We need the floor of a small tracked snow vehicle, 250 a year. Positions are x from the centreline, y forward, z from the ground, in mm.

Its top lies at z 110.3, between side walls whose inner faces are 268.4 apart. M4 screws come through the walls at y -290, -75, 15 and 105, z 93, and M8 bolts that carry the tracks at y -122 and 155, z 89.5. Sloping end panels limit it to y -348 and 195, and beyond x ±71.5, where the rear one runs on below the floor, to y -343.5; the front one's foot takes M4 screws at x 0 and ±55, y 184.

On it stand:
- four batteries of 3.65 kg, a block of 196 x 302 centred at (0, 12), with six stops around it at (±49, 168), (±103, -109) and (±103, 132.5), each on two 2.9 tapping screws 26 apart along the block's side, and two straps 25 wide at y -64 and 87;
- five posts with M4 threads, at (±116, -333), (±116, 117) and (0, -155), carrying 10 kg;
- a hitch pulling 260 N, its M8 eye at (0, -333), on M4 screws at x ±20 and ±55, y -335;
- two motor controllers, M4 at (±33, -312) and (±33, -268);
- a switch, cut-out 37 x 22 at (0, -238).

Melt water gets in.

The wall screws and track bolts lie 17 to 21 mm below the top face, so the floor is a sheet with a flange bent down along each side, to z 77. The flanges carry clinch nuts for the wall screws, and the M8 bolts pass through them, so that they back the walls where the tracks pull.

I cut it by laser from 5052 aluminium, which bends well and stands wet use bare. The gauge follows from the batteries. As a strip 302 long over a span of 268, with 143 N on its middle 196, 2.28 mm sheet sags 2.1 mm, at 23 MPa. The hull's thinner gauge, 1.52, would sag 7.2 mm.

Two straps hold the batteries down. They pass through slots of 30 x 4 close beside the block, whose edges are broken so that they don't cut the webbing. The slots also let water out, with two 6 mm drains at (±95, -175). Everything else is a plain hole or cut-out, made in the same pass.

CAD program (CadQuery, mm):

```python
"""Floor."""

import math
import cadquery as cq

PLATE = 2.28
M4_CLEAR = 4.5
M4_CLINCH = 5.4
M8_CLEAR = 8.4
TAPPING_CLEAR = 3.2
WALL_X = 136.5
WALL_IN = WALL_X - PLATE
KEEL_Z = 70
CLEARANCE = 108
FLOOR_Z = CLEARANCE + PLATE
KNEE_Y = -348
REAR_NOTCH = (71.5, 111)
CHIN_Y = 160
CHIN_SLOPE = 45.5
FLOOR_SCREWS = [(y, 93) for y in (-290, -75, 15, 105)]
FLOOR_FLANGE_Z = 77
APRON_SCREWS = [(x, 184) for x in (-55, 0, 55)]  # (x, y), through the foot of the front end panel
HITCH_SCREWS = [(x, -335) for x in (-55, -20, 20, 55)]
HITCH_AT = (0, -333)
DRAINS, DRAIN_D = [(x, -175) for x in (-95, 95)], 6
POST_X = 116
POST_BACK = 12
MIDDLE_POST = (0, -155)
BAR_FACE_Y = (-353, 137)
BAR_DEPTH = 8
PIVOT_Y, PIVOT_Z = (-122, 155), 89.5
BATTERY = (98, 151, 95)  # standard 12 V 12 Ah case with F2 tabs
BATTERY_X = 49.1
BATTERY_Y = (-63.7, 87.5)
STRAP = (25, 1.5)
LOCATOR, LOCATOR_SCREWS = (35, 9, 14), 26
CONTROLLER_AT = (33, -290)
CONTROLLER_SCREWS = 44
SWITCH_CUTOUT = (37, 22)
SWITCH_AT = (0, -238)


def tan(degrees):
    return math.tan(math.radians(degrees))


def chin(z):
    return CHIN_Y + (z - KEEL_Z) / tan(CHIN_SLOPE)


def both_sides(half):
    """A symmetric outline from its right half."""
    return [*half, *[(-x, *rest) for x, *rest in reversed(half)]]


PIVOTS = [(y, PIVOT_Z) for y in PIVOT_Y]
LID_POSTS = [(side * POST_X, y - way * (BAR_DEPTH + POST_BACK)) for y, way in zip(BAR_FACE_Y, (-1, 1)) for side in (-1, 1)]
BANK_X, BANK_FRONT, LOCATOR_OFF = BATTERY_X + BATTERY[0] / 2, BATTERY_Y[1] + BATTERY[1] / 2, LOCATOR[1] / 2 + 0.5
# (x, y) of each locator and the direction of its length
LOCATORS = [(side * x, y, along) for side in (-1, 1) for x, y, along in
            [(BATTERY_X, BANK_FRONT + LOCATOR_OFF, (1, 0)),
             (BANK_X + LOCATOR_OFF, BATTERY_Y[0] - 45, (0, 1)),
             (BANK_X + LOCATOR_OFF, BATTERY_Y[1] + 45, (0, 1))]]
LOCATOR_HOLES = [(x + end * dx * LOCATOR_SCREWS / 2, y + end * dy * LOCATOR_SCREWS / 2)
                 for x, y, (dx, dy) in LOCATORS for end in (-1, 1)]
CONTROLLER_HOLES = [(side * CONTROLLER_AT[0], CONTROLLER_AT[1] + end * CONTROLLER_SCREWS / 2) for side in (-1, 1) for end in (-1, 1)]

BEND_IN = PLATE
BEND_OUT = BEND_IN + PLATE
DIAGONAL = math.sqrt(0.5)

rear, front = KNEE_Y + 6, chin(CLEARANCE) - 4
flange_rear, flange_front = -314, front - 6
bend_x, bend_z = WALL_IN - BEND_OUT, FLOOR_Z - BEND_OUT

deck = (
    cq.Workplane("XY", origin=(0, 0, FLOOR_Z))
    .polyline(both_sides([(REAR_NOTCH[0] - 5, KNEE_Y), (REAR_NOTCH[0] - 3, rear), (bend_x, rear), (bend_x, front)]))
    .close()
    .extrude(-PLATE)
)
bend = (
    cq.Workplane("XZ", origin=(bend_x, flange_front, bend_z))
    .moveTo(0, BEND_OUT)
    .threePointArc((BEND_OUT * DIAGONAL, BEND_OUT * DIAGONAL), (BEND_OUT, 0))
    .lineTo(BEND_IN, 0)
    .threePointArc((BEND_IN * DIAGONAL, BEND_IN * DIAGONAL), (0, BEND_IN))
    .close()
    .extrude(flange_front - flange_rear)
)
flange = (
    cq.Workplane("YZ", origin=(WALL_IN, 0, 0))
    .polyline([(flange_rear, bend_z), (flange_front, bend_z), (chin(FLOOR_FLANGE_Z) - 4, FLOOR_FLANGE_Z), (-287, FLOOR_FLANGE_Z)])
    .close()
    .extrude(-PLATE)
    .union(bend)
)
floor = deck.union(flange).union(flange.mirror("YZ"))

# across both flanges
floor = (
    floor.copyWorkplane(cq.Workplane("YZ", origin=(WALL_IN, 0, 0)))
    .pushPoints(FLOOR_SCREWS).hole(M4_CLINCH)
    .pushPoints(PIVOTS).hole(M8_CLEAR)
)

# down through the deck
floor = (
    floor.copyWorkplane(cq.Workplane("XY", origin=(0, 0, FLOOR_Z)))
    .pushPoints(APRON_SCREWS + HITCH_SCREWS + CONTROLLER_HOLES + LID_POSTS + [MIDDLE_POST]).hole(M4_CLEAR)
    .pushPoints([HITCH_AT]).hole(9)
    .pushPoints(DRAINS).hole(DRAIN_D)
    .pushPoints(LOCATOR_HOLES).hole(TAPPING_CLEAR)
    # strap slots, which also drain the hull
    .pushPoints([(side * (BANK_X + 1), y) for side in (-1, 1) for y in BATTERY_Y])
    .slot2D(STRAP[0] + 1 + 4, 4, 90)
    .cutBlind(-PLATE)
    .pushPoints([SWITCH_AT])
    .rect(*SWITCH_CUTOUT)
    .cutBlind(-PLATE)
)

result = floor
```
